This closes the dust side of a robot vacuum's bin, which slides out rearward (+y). Owners open it to wash the filter. Millimetres from the robot's centre and the floor.
- Bin rim at z 66; opening x -45.2 to 22.4, y 47.6 to 151.4. A fixed lid begins at x -46.1.
- Seal it airtight, except an air outlet in the front wall: x -39 to 17, z 59.5 to 66.
- Hold down a filter frame, 55 x 90, centred at (-11, 99.5), top at z 58.6.
- A ledge on the bin's back, 10 wide at x 0, has its face at y 153.9 and its underside at z 58.
- The robot's sprung catch hangs to z 68.2 at x 3 to 9, front face y 146.4, and slides 7 toward -x. The wider body that it hangs from has its underside at z 69.8. It must snap in as the bin goes home.
- Ceiling at z 72.5; body outline radius 160.
- Suction up to 20 kPa. Fingers pull the bin by this part.
- 100,000 yearly.

A washable cover with a snap and a catch suits ABS and a two-plate mould. The plate is 2 thick. The air outlet leaves its front edge without a wall under 56 of the 68 mm, so that edge is treated as free and the other three as simply supported: 20 kPa bends it with about 0.77 x 0.02 x 68² / 2² = 18 MPa, under half of the 40 or so at which ABS yields.

Below it a 1.5 step locates it with 0.25 play. A hollow plug goes on down to 5.5 and leaves room for a foam gasket that is squeezed sideways against the walls, so the seal doesn't depend on closing force. The plug is open at the front for the air. As it is deeper than the 4.5 between lid and ceiling, the lid can't come out inside the robot.

Four 3 mm pins reach the filter frame. A hook, 8 wide, snaps under the ledge; a window above its barb lets the mould form it.

The plate runs back to radius 159.5 and ends in a lip, 3 deep, for the fingers. On top, a tooth with a slanted flank pushes the catch aside, and its rear face then locks behind it.

The model, in OpenSCAD:

```openscad
// Bin lid.

$fn = 96;

WALL = 2;
THIN = 1.6;
DRAFT = 0.6;
BAY_DRAFT = 0.55;
PLAY = 0.2;
BODY_R = 160;
HOOK_W = 8;
HOOK_T = 1.2;
BARB = 0.6;
CATCH_Y = 147;
BOLT_Z = 69.8;
TOOTH_X = [3, 9];
THROAT_X = [-39, 17];
BIN_X = [-94, 24];
BIN_FRONT = 46;
BIN_REAR = 153;
BIN_TOP = 66;
PARTITION_X = -46;
FILTER = [-37, 15, 56, 143];
FILTER_SEAT = 47;
FILTER_T = 10;
LID_HOOK = [0, BIN_REAR + 0.9, 270];
LID_HOOK_SEAT = 58;
LID_STEP = 1.5;
LID_PLUG = 2.2;

top = BIN_TOP + WALL;
foot = BIN_TOP - 5.5;
eps = 0.01;

module disc(d) {
    circle(d = d, $fn = 720);
}

module rect(x0, x1, y0, y1, r = 0) {
    translate([x0 + r, y0 + r])
        if (r > 0)
            offset(r = r) square([x1 - x0 - 2 * r, y1 - y0 - 2 * r]);
        else
            square([x1 - x0, y1 - y0]);
}

// A pad too low to need draft.
module slab(z0, z1) {
    translate([0, 0, min(z0, z1)])
        linear_extrude(abs(z1 - z0)) children();
}

// A convex outline extruded from the height z0, where it has its size, to z1, narrowing by the draft.
module pad(z0, z1, draft = DRAFT) {
    way = sign(z1 - z0);
    hull() {
        slab(z0, z0 + way * eps) children();
        slab(z1 - way * eps, z1)
            offset(delta = -abs(z1 - z0) * tan(draft)) children();
    }
}

// Places from [x, y, angle].
module placed(spot) {
    translate([spot[0], spot[1], 0]) rotate([0, 0, spot[2]]) children();
}

// A snap arm that hangs from the height root; its barb faces +x and catches under the height seat. With a ramp, a pull lets it go.
module hook(root, seat, ramp = 0, barb = BARB) {
    intersection() {
        rotate([90, 0, 0])
            linear_extrude(HOOK_W + 1, center = true)
                polygon([
                    [-0.2, root + eps],
                    [-0.2, root],
                    [-0.12, seat],
                    [barb - 0.1, seat - ramp],
                    [barb - 0.1, seat - ramp - 0.5],
                    [-0.4, seat - 2.2],
                    [-HOOK_T - 0.1, seat - 2.2],
                    [-HOOK_T - 0.3, root],
                    [-HOOK_T - 0.3, root + eps]
                ]);
        pad(root + eps, seat - 3) square([10, HOOK_W], center = true);
    }
}

module dust_plan(inset, corner = 1.4) {
    rect(PARTITION_X - 0.8 + inset, BIN_X[1] - inset, BIN_FRONT + inset, BIN_REAR - inset, corner);
}

module outlet_gap() {
    rect(THROAT_X[0] - 1, THROAT_X[1] + 1, BIN_FRONT, BIN_FRONT + 8);
}

module lid() {
    difference() {
        slab(BIN_TOP, top)
            intersection() {
                rect(PARTITION_X + 0.1, BIN_X[1], BIN_FRONT, BODY_R + 5, 3);
                disc(2 * BODY_R - 1);
            }
        placed(LID_HOOK)
            slab(BIN_TOP - eps, top + eps) rect(-0.2, 1.2, -4.2, 4.2);
    }

    // finger lip
    slab(BIN_TOP - 3, BIN_TOP + eps)
        intersection() {
            difference() {
                disc(2 * BODY_R - 1);
                disc(2 * BODY_R - 4.2);
            }
            rect(-24, 22, BIN_REAR, BODY_R);
        }

    difference() {
        union() {
            // step that locates it
            slab(BIN_TOP + eps, BIN_TOP - LID_STEP) dust_plan(THIN + 0.25);
            // plug for the gasket, deeper than the room over the lid
            pad(BIN_TOP - LID_STEP + eps, foot, BAY_DRAFT) dust_plan(THIN + LID_PLUG);
        }
        pad(foot - eps, BIN_TOP + 3 * eps) dust_plan(THIN + LID_PLUG + 1.2);
        pad(foot - eps, BIN_TOP + 3 * eps) outlet_gap();
    }

    // they hold the filter down
    for (x = [FILTER[0] - 1, FILTER[1] + 1], y = [75, 135])
        translate([x, y, 0])
            pad(BIN_TOP + eps, FILTER_SEAT + FILTER_T + THIN) circle(d = 3);

    placed(LID_HOOK) hook(BIN_TOP, LID_HOOK_SEAT - 0.05, 0.5, BARB + PLAY);

    // tooth whose ramp pushes the catch aside as the bin goes in
    slab(top - eps, BOLT_Z - PLAY)
        polygon([
            [TOOTH_X[0], CATCH_Y - 0.8],
            [TOOTH_X[1] + 1, CATCH_Y - 0.8],
            [TOOTH_X[1] + 1, CATCH_Y - 12],
            [TOOTH_X[0], CATCH_Y - 1.8]
        ]);
}

lid();
```
